An oil drilling in a steel tool holder has to be closed for good at its outer end. Measured along its axis from the mouth, the drilling is 3 mm wide for 5 mm, then narrows over a drill-point shoulder to 2 mm. The plug must stay inside the mouth on that axis and hold oil at up to 150 MPa. It goes in before the holder is case-hardened at red heat, so it has to survive that together with its joint. There is one in each holder, 2,000 a year.

Heat and pressure rule out a rubber seal or glue, so the plug is brazed. Mild steel S235 takes copper filler well and needs no strength of its own; it is turned from bar.

A diameter of 2.96 mm leaves 0.02 mm a side for the filler to creep into. The plug is 4 mm long and sits on the shoulder, which sets its depth without a jig and leaves 1 mm free at the mouth. A 0.15 mm chamfer on the inner end eases it in.

Oil pushes with 150 × 7.07 = 1,060 N. The seam, 3.85 mm long round a 3 mm bore, has 36 mm², so it carries 29 MPa in shear.

CAD program (CadQuery, mm):

```python
"""Plug."""

import cadquery as cq

BRAZE_PLAY = 0.04
PLUG_D = 3
PLUG_L = 4
PLUG_EDGE = 0.15
PLUG_R = (PLUG_D - BRAZE_PLAY) / 2

result = cq.Workplane("XY").circle(PLUG_R).extrude(PLUG_L).faces(">Z").edges().chamfer(PLUG_EDGE)
```
